The cast bed of a surface grinder has two oiled vee grooves that run out through its rear face. Please close them there, so that the oil leaves by the drains further forward and not down the back of the machine.

Measured from the bed's underside and midplane: the vees lie at 158 to either side, open to 36 wide at the deck, 102 high, and have an oil channel 6 wide whose floor is at 83. The rear face is milled flat, and the iron behind it is 18 thick. The stand's deck lies at height 0 and reaches further back than the bed; the column's foot overhangs the face at 115. The bed is 368 wide.

Nothing loads the part but a few millimetres of oil. It sees oil and grinding dust. We build 300 machines a year.

A flat cover is enough, since there is only a film of oil to hold back. One plate across both vees replaces two small ones. I laser cut it from 2 mm DC01 sheet, which needs no tooling at 300 a year, and bed it in sealant.

It is 352 wide, which reaches the outer edges of both vees (2 x (158 + 18)), and its top is level with the deck at 102. Its lower edge stays 4 above the stand.

Four M5 screws hold it, two below each vee, at heights 20 and 73. The upper ones sit only 10 under the channel's floor and so press the sealant close to where the oil stands. Their holes are 5.5. The edges are broken by 0.3, so that they don't cut the fitter's hands.

The part in CadQuery (millimetres):

```python
"""Bed end plate."""

import cadquery as cq

SIDES = (-1, 1)
CLEAR = {3: 3.4, 4: 4.5, 5: 5.5, 6: 6.6, 8: 9, 10: 11, 12: 13.5}
BRUSH_BREAK = 0.3
BED_H = 102
VEE_X, VEE_DEPTH = 158, 18
END_HOLES = [(s * VEE_X, z) for z in (20, 73) for s in SIDES]
STRIP_T = 2


def cut_bed_end_plate():
    """Bedded in sealant, it closes the rear ends of both vees."""
    return (
        cq.Workplane("XY")
        .center(0, (4 + BED_H) / 2)
        .rect(2 * (VEE_X + VEE_DEPTH), BED_H - 4)
        .extrude(STRIP_T)
        .edges("|Z")
        .fillet(3)
        .faces("|Z")
        .edges()
        .chamfer(BRUSH_BREAK)
        .faces(">Z")
        .workplane(origin=(0, 0, 0))
        .pushPoints(END_HOLES)
        .hole(CLEAR[5])
    )


result = cut_bed_end_plate()
```
